- This wall closes one side of an exhibition case and gives access to the electrics inside.
- Frame opening: 660 wide, 648 high. Datum: the middle of its lower edge, seen from outside.
- The posts have grooves 3.4 wide and 6 deep over their full height. Sill and top rail have slots 3.4 wide and 560 long, centred, open into hollow tube. The top rail goes on last.
- A hatch of 439 x 299 with 9.5 corner radii lies flush in the wall, centred 30 left and 180 up. A frame glued behind the wall carries it.
- An emergency stop for a 22 mm hole sits 230 left and 590 up; it clamps up to 5 mm.
- Indoors, 10 to 30 °C. A graphic sheet covers the outside.
- Two a year.

The grooves ask for a 3 mm sheet, with 0.4 mm of play. ABS is light, insulates, and is hidden by the graphic, so it needs no paint. A laser cuts the whole shape flat.

The sheet is 670.8 mm wide and enters each post groove by 5.4 mm. The 0.6 mm left on each side takes up the 1.2 mm that ABS of this width grows over 20 °C. Top and bottom carry tongues 553 mm wide. The lower one drops 6 mm into the sill while the shoulders rest on it; the upper one enters the rail by 5.4 mm. They keep the long edges from bowing out, and no screws are needed.

The opening is 440 x 300 mm with 10 mm corners, which leaves 0.5 mm round the hatch. The stop button gets a 22.3 mm hole.

The part in FreeCAD (millimetres):

```python
"""Hatch panel, seen from outside. The origin is on the ground, 90 below the middle of the opening's lower edge."""

import FreeCAD as App
import Part
from FreeCAD import Vector

CASE_Y, CASE_LOW, CASE_HIGH = 360, 50, 758
PROFILE = 30
SILL_H, RAIL_H = 40, 20
SLOT_W, SLOT_DEPTH, SLOT_END = 3.4, 6, 50
PANEL_T, PANEL_LAP = 3, 5.4
PANEL_LOW, PANEL_HIGH = CASE_LOW + SILL_H, CASE_HIGH - RAIL_H - SLOT_DEPTH + PANEL_LAP
BUTTON_HOLE = 22.3  # 22 mm command devices
SIDE_STOP_AT, HATCH_AT = (-230, 680), (-30, 270)  # from the wall's middle, and up from the ground
HATCH = (440, 300)
span = 2 * (CASE_Y - PROFILE)


def plate(width, height, x, y):
    """A plate of the panel's thickness, centred on x, y."""
    return Part.makeBox(width, height, PANEL_T, Vector(x - width / 2, y - height / 2, 0))


middle = (PANEL_LOW + PANEL_HIGH) / 2
sheet = plate(span + 2 * PANEL_LAP, PANEL_HIGH - PANEL_LOW, 0, middle)
sheet = sheet.fuse(plate(span - 2 * (SLOT_END + SLOT_W), PANEL_HIGH - PANEL_LOW + 2 * SLOT_DEPTH, 0, middle))
sheet = sheet.removeSplitter()

opening = plate(*HATCH, *HATCH_AT)
opening = opening.makeFillet(10, [e for e in opening.Edges if e.BoundBox.ZLength > PANEL_T / 2])
stop_hole = Part.makeCylinder(BUTTON_HOLE / 2, PANEL_T, Vector(*SIDE_STOP_AT, 0))

result = sheet.cut(opening).cut(stop_hole)
Part.show(result)
```
